Each wheel of a small robot turns on a short axle with two ball bearings already on it. Design what holds them in line with the motor and fixes them to the tub, without screws.

Datum: the motor's front face on the wheel's axis, z outward, y up.

- Bearings: 5 x 8 x 2.5 mm at z 1.9 to 4.4; 5 x 10 x 4 mm at z 11 to 15. Inner rings are 6.2 mm across, the axle's collar between them 7.6. They enter from outside.
- Motor: a 4 mm pilot, 0.7 mm high.
- Tub: a slot open at the top (y 7), floor at y -7. It is 19 mm wide from z -0.1 to 1.7, then 12.2 mm to the tub's face at z 3.8. Its wide part has side windows 0.7 mm deep, upper edge at y 5.
- Deck and cover: fitted later, above y 7; the deck reaches out to z 3.9, the cover on it to z 4.
- Wheel: hub from z 15.2; the rim turns round the housing, with an 18.5 mm bore at its narrowest.

A 20 N side push at 19 mm radius loads each bearing with 39 N. 400 a year.

Alignment comes first: both bearing seats must share one axis. The housing is filament-printed in PETG with its seats undersize, and both are then reamed in line.

The larger bearing is pressed in, 0.05 mm tight, against a shoulder. The smaller one slides in its seat with 0.2 mm to the floor behind it, so the two can't be forced against each other. The floor's hole is 7.1 mm and clears the inner ring.

A tongue of 18.8 x 1.6 mm fills the wide part of the slot and can't pull out through the narrow part. At each end of it a latch 1 mm thick clicks into the window. The barb sits 9.8 mm from the root and bends 0.6 mm, a strain of 1.5 x 1 x 0.6/9.8² = 0.9%. Printed tongue down, the latches bend along the layers.

Clear of the tub the body swells to a 15 mm boss, which leaves 2.5 mm of wall round the larger bearing and 1.75 mm to the rim.

CAD program (FreeCAD, mm):

```python
"""Axle housing. z = 0 on the motor's face, y is up. The axle goes in from outside with both bearings on it"""

import FreeCAD as App
import Part
from FreeCAD import Vector

PLAY = 0.1  # a side, where a printed piece is pushed into another
TIGHT = 0.05  # on the diameter, in a press fit in plastic
LEAD_IN = 0.4
TUB_W = 61.6
MOTOR_Y = 27  # front face
JOURNAL_D = 5
SMALL_BEARING, LARGE_BEARING = (JOURNAL_D, 8, 2.5), (JOURNAL_D, 10, 4)
ABUTMENT_D = 7.1
HOUSING_BORE = 8.8
HOUSING_L, HOUSING_H, BOSS_D = 15, 14, 15
SMALL_SEAT, SMALL_STOP = 1.9, 1.7  # from the motor's face: the bearing, and the floor that it floats over
COLLAR_START, LARGE_SEAT = SMALL_SEAT + SMALL_BEARING[2], HOUSING_L - LARGE_BEARING[2]
SEAT_RELIEF = (0.1, 0.6)  # deep, high: where the reamer runs out
TONGUE_W, TONGUE_T = 18.8, 1.6
NECK_W = 12
LATCH_T, LATCH_SLIT, LATCH_BARB = 1, 0.9, 0.7
LATCH_ROOT, LATCH_CATCH = -5, 4.8  # above the axis


def spin(*corners):
    """Revolves an outline (radius, z) about Z."""
    points = [Vector(r, 0, z) for r, z in corners]
    outline = Part.Face(Part.makePolygon(points + points[:1]))
    return outline.revolve(Vector(0, 0, 0), Vector(0, 0, 1), 360)


def relief(radius, z):
    deep, high = SEAT_RELIEF
    return (radius + deep, z), (radius + deep, z + high - deep), (radius, z + high)


small, large = SMALL_BEARING[1] / 2, (LARGE_BEARING[1] - TIGHT) / 2
flange, neck, edge, top = TUB_W / 2 - MOTOR_Y, NECK_W / 2 - PLAY, TONGUE_W / 2, HOUSING_H / 2

# the tongue, with a latch at each end that bends along the layers
side = [(edge - LEAD_IN, -top), (edge, LEAD_IN - top), (edge, LATCH_CATCH - 1.8), (edge + LATCH_BARB, LATCH_CATCH - 0.4), (edge + LATCH_BARB, LATCH_CATCH),
        (edge, LATCH_CATCH), (edge, top - 1), (edge - LEAD_IN, top)]
points = [Vector(x, y, 0) for x, y in side] + [Vector(-x, y, 0) for x, y in reversed(side)]
tongue = Part.Face(Part.makePolygon(points + points[:1])).extrude(Vector(0, 0, TONGUE_T))
slit_x = edge - LATCH_T - LATCH_SLIT / 2
for x in (-slit_x, slit_x):
    slit = Part.makeBox(LATCH_SLIT, top - LATCH_ROOT + 1, TONGUE_T + 2, Vector(x - LATCH_SLIT / 2, LATCH_ROOT, -1))
    slit_end = Part.makeCylinder(LATCH_SLIT / 2, TONGUE_T + 2, Vector(x, LATCH_ROOT, -1))
    tongue = tongue.cut(slit.fuse(slit_end))

block = Part.makeBox(NECK_W, HOUSING_H, flange, Vector(-NECK_W / 2, -HOUSING_H / 2, 0))
# the boss swells once it is clear of tub, deck and cover
boss = spin((0, flange), (neck, flange), (neck, flange + 0.5), (BOSS_D / 2, flange + 0.5 + BOSS_D / 2 - neck),
            (BOSS_D / 2, HOUSING_L - LEAD_IN), (BOSS_D / 2 - LEAD_IN, HOUSING_L), (0, HOUSING_L))
housing = tongue.fuse(block).fuse(boss).removeSplitter()

# the MR85 slides in its seat (H7), the MR105 is pressed into its own
bore = spin((0, 0), (ABUTMENT_D / 2, 0), (ABUTMENT_D / 2, SMALL_STOP), *relief(small, SMALL_STOP), (small, COLLAR_START + 0.4), (HOUSING_BORE / 2, COLLAR_START + 1.2),
            (HOUSING_BORE / 2, LARGE_SEAT), *relief(large, LARGE_SEAT), (large, HOUSING_L - LEAD_IN), (large + LEAD_IN, HOUSING_L), (0, HOUSING_L))

result = housing.cut(bore)
Part.show(result)
```
